This lug joins an air cylinder's rod to the saddle that it moves, and takes the blow at the end of the stroke. Taking the rod's axis as datum, the saddle's seat is 29 mm above it, with a shoulder 2 mm high on the cylinder side and two M6 screws coming down 24 mm apart across the axis. A coupler's M10 × 1.25 stud enters along the axis from the cylinder side. From the other side a stop screw with a hexagon head 16 mm across flats meets the lug on the same axis, while the rod pushes with 483 N. The base lies 30 mm below the axis and the saddle's tunnel is 54 mm wide. One goes into each of 600 machines a year.

The lug is struck by a steel screw head on every outward stroke, so it is steel too: C45 bright bar of 20 × 40 mm, sawn 44 mm long and blackened. Only the seat is ground. Rod and stop push on the same axis, so the 483 N squeezes the lug and does not bend it.

One M10 × 1.25 thread runs straight through. The stud enters from behind, and the stop's head lands on the ring of steel around its front end, about 143 mm², which makes 3.4 MPa.

The top bears on the saddle's seat, and the rear face leans on the 2 mm shoulder, so the return pull does not rely on screw friction. The two M6 threads are blind, 16 mm deep, and their drilled ends stay 5 mm above the level of the M10 hole. The lug ends 15 mm below the axis, halfway to the base.

CAD program (OpenSCAD, mm):

```openscad
// Rod lug.

$fn = 96;

BED_H = 2;
BLOCK_H = 28;
SEAT_H = 3;
TUNNEL_H = 34;
LUG_T = 20;
LUG_W = 40;
LUG_FOOT = -15;
LUG_SEAT_H = 2;
ROD_H = 30;
PITCH = 1;      // M6
THREAD_L = 16;  // blind threads, with the tap's lead
AXIS_Z = 235;
BASE_Z = AXIS_Z - 120;
ROD_Z = BASE_Z + ROD_H;
SADDLE_Z = BASE_Z - BED_H + BLOCK_H - SEAT_H;
LUG_TOP = SADDLE_Z + TUNNEL_H + LUG_SEAT_H - ROD_Z;
LUG_AT = [[0, -12], [0, 12]];
eps = 0.01;

// A tapped hole down from z = 0, drilled three pitches deeper than its thread.
module blind_thread(d) {
    translate([0, 0, -THREAD_L])
        cylinder(d = d, h = THREAD_L + eps);
    translate([0, 0, -THREAD_L - 3 * PITCH])
        cylinder(d = d - PITCH, h = THREAD_L + 3 * PITCH);
}

module lug() {
    difference() {
        translate([-LUG_T / 2, -LUG_W / 2, LUG_FOOT])
            cube([LUG_T, LUG_W, LUG_TOP - LUG_FOOT]);
        for (p = LUG_AT)
            translate([p[0], p[1], LUG_TOP])
                blind_thread(6);
        rotate([0, 90, 0])
            cylinder(d = 10, h = LUG_T + 2 * eps, center = true);  // M10 x 1.25
    }
}

lug();
```
